Design the lid of a greased gear case that also carries a powder clutch. Datum: clutch axis on the case's rim plane, x to the rear, y up.

- Case rim corners: (±66, −76), (108, 40), (108, 165), (−24, 165), (−66, 50). M5 threads at (±55, −62), (96, 153), (−12, 153); 5 mm dowels at (−57, −44), (99, 138).
- Clutch, outside: 50 mm pilot, 4 mm high; four M5 threads on an 85 mm circle at 45°, hidden under its flange. Its 36 mm hub passes through. 4 kg, 12 N·m.
- Inside, a 100 mm gear turns about the clutch axis, 1 mm from the rim plane.
- Pinion bearing, 12 × 28 × 8 mm, at (42.2, 99.4): 0.4 kN.
- Pressed 10 mm idler pin at (25.8, 60.8): 0.5 kN.

Outdoors, 3 g on trucks. 60 a year.

Three shaft positions have to agree with the case, so clutch bore, bearing seat, pin hole and dowel holes are best machined in one clamping. I mill the lid from 6061-T6 plate. At 60 a year a casting would need a pattern and the same machining.

The lid is 12 mm thick. That holds the 8 mm bearing in a blind 28 mm seat, with a 22 mm relief 1 mm deeper so that the inner ring runs free, and still leaves 3 mm to keep the grease in. It also gives the 10 mm pin a full 12 mm of grip.

The clutch's flange hides its threads, so its screws enter from inside. Their heads are countersunk flush, because the large gear passes 1 mm away. The 50 mm bore goes right through: it centres the clutch's pilot and passes its hub. Left open, the 7 mm wide ring between bore and hub would let grease creep along the hub into the clutch and spoil its powder. I close it with a rubber-cased 36 × 50 × 7 mm shaft seal, pressed in from outside before the clutch goes on, lip toward the gears. The pilot leaves it 12 − 4 = 8 mm; pressed in 4.5 mm deep, it stays 0.5 mm clear of the pilot and 12 − 4.5 − 7 = 0.5 mm inside the inner face. The bore is H7 over its whole length, which suits pilot and seal. The lip runs on the hub, so I ask the clutch's maker for a hub ground to h11 and Ra 0.8 µm or finer.

The outline repeats the case's rim. Chamfers at bore, seat, pin and dowel holes help assembly.

The part in build123d (millimetres):

```python
"""Gear case lid."""

from functools import cache
from math import cos, radians, sin, tan
from build123d import *

HEAVY = 9.53
CLEAR = {3: 3.4, 4: 4.5, 5: 5.5, 6: 6.6, 8: 9, 10: 11, 12: 13.5}
B6001 = (12, 17.1, 28, 8)
FRAME_Z = 1212
FRAME_TOP = FRAME_Z + HEAVY
MOTOR_PILOT = 50
LIFT_Z = 1298
MODULE = 2
IDLER_TEETH = 18
CLUTCH_TEETH = 48
STOPPER_TEETH = 54
GEAR_LINE, GEAR_SPAN, IDLER_SPAN = 67, MODULE * STOPPER_TEETH, MODULE * (CLUTCH_TEETH + IDLER_TEETH) / 2
MOTOR_AT = (GEAR_SPAN * cos(radians(GEAR_LINE)), GEAR_SPAN * sin(radians(GEAR_LINE)))
IDLER_AT = (IDLER_SPAN * cos(radians(GEAR_LINE)), IDLER_SPAN * sin(radians(GEAR_LINE)))
CASE_LID_T = 12
CASE_FOOT = FRAME_TOP - LIFT_Z
CASE_OUTLINE = [(-66, CASE_FOOT, 3), (66, CASE_FOOT, 3), (108, 40, 40), (108, 165, 14), (-24, 165, 14), (-66, 50, 40)]
CASE_SCREWS, CASE_DOWELS = [(-55, -62), (55, -62), (96, 153), (-12, 153)], [(-57, -44), (99, 138)]
FACE_PCD = 85
IDLER_PIN_D = 10
CUT = Mode.SUBTRACT
MIDDLE = ((0, 0),)


def polar(r, angle, about=(0, 0)):
    return about[0] + r * cos(radians(angle)), about[1] + r * sin(radians(angle))


def ring(pcd, count=4, start=45, about=(0, 0)):
    return [polar(pcd / 2, start + k * 360 / count, about) for k in range(count)]


def outline(corners, plane=Plane.XY):
    """A closed sketch through corners (x, y), rounded where they have a radius (x, y, r)."""
    points, turns = [Vector(c[0], c[1]) for c in corners], []
    for k, (corner, p) in enumerate(zip(corners, points)):
        r = corner[2] if len(corner) > 2 else 0
        a, b = (points[k - 1] - p).normalized(), (points[(k + 1) % len(points)] - p).normalized()
        half = radians(a.get_angle(b)) / 2
        turns.append((p + a * (r / tan(half)), p + (a + b).normalized() * (r / sin(half) - r), p + b * (r / tan(half))) if r else (p,))
    with BuildSketch(plane) as sketch:
        with BuildLine():
            for last, turn in zip(turns[-1:] + turns, turns):
                if (turn[0] - last[-1]).length > 1e-6:
                    Line(last[-1], turn[0])
                if len(turn) > 1:
                    ThreePointArc(*turn)
        make_face()
    return sketch.sketch


def prism(corners, z0, z1, plane=Plane.XY, mode=Mode.ADD):
    extrude(outline(corners, plane.offset(z0)), z1 - z0, dir=plane.z_dir, mode=mode)


def drum(d, z0, z1, spots=MIDDLE, plane=Plane.XY, mode=Mode.ADD):
    with Locations(*[plane.location * Pos(x, y, (z0 + z1) / 2) for x, y in spots]):
        Cylinder(d / 2, abs(z1 - z0), mode=mode)


def holes(d, spots=MIDDLE, z0=-500, z1=500, plane=Plane.XY):
    drum(d, z0, z1, spots, plane, CUT)


def sunk_head(size):
    return round(2.24 * size, 2)


def countersunk(size, spots, z, plane=Plane.XY):
    """Through holes for ISO 10642 screws whose heads lie flush with the face at z."""
    with Locations(*[plane.location * Pos(x, y, z) for x, y in spots]):
        CounterSinkHole(CLEAR[size] / 2, sunk_head(size) / 2, depth=20, counter_sink_angle=90)


def lead_in(d, spots, z, way, edge=0.5):
    """Chamfers the mouths of holes in a face at z that looks up (way 1) or down (-1)."""
    with Locations(*[(x, y, z - way * edge / 2) for x, y in spots]):
        Cone(*(d / 2, d / 2 + edge)[::way], edge, mode=CUT)


@cache
def make_gear_case_lid():
    """Its inner face lies on z = 0."""
    with BuildPart() as piece:
        prism(CASE_OUTLINE, 0, CASE_LID_T)
        holes(MOTOR_PILOT)  # H7: for the clutch's pilot, and a 36 x 50 x 7 shaft seal pressed in 4.5 deep from outside
        holes(B6001[2], [MOTOR_AT], 0, B6001[3])
        holes(B6001[2] - 6, [MOTOR_AT], 0, B6001[3] + 1)
        holes(IDLER_PIN_D, [IDLER_AT])
        holes(CLEAR[5], CASE_SCREWS)
        holes(5, CASE_DOWELS)
        lead_in(5, CASE_DOWELS, 0, -1)
        lead_in(IDLER_PIN_D, [IDLER_AT], 0, -1, 0.3)
        lead_in(B6001[2], [MOTOR_AT], 0, -1)
        lead_in(MOTOR_PILOT, MIDDLE, CASE_LID_T, 1)
        countersunk(5, ring(FACE_PCD), 0, Plane(origin=(0, 0, 0), x_dir=(1, 0, 0), z_dir=(0, 0, -1)))
    return piece.part


result = make_gear_case_lid()
```
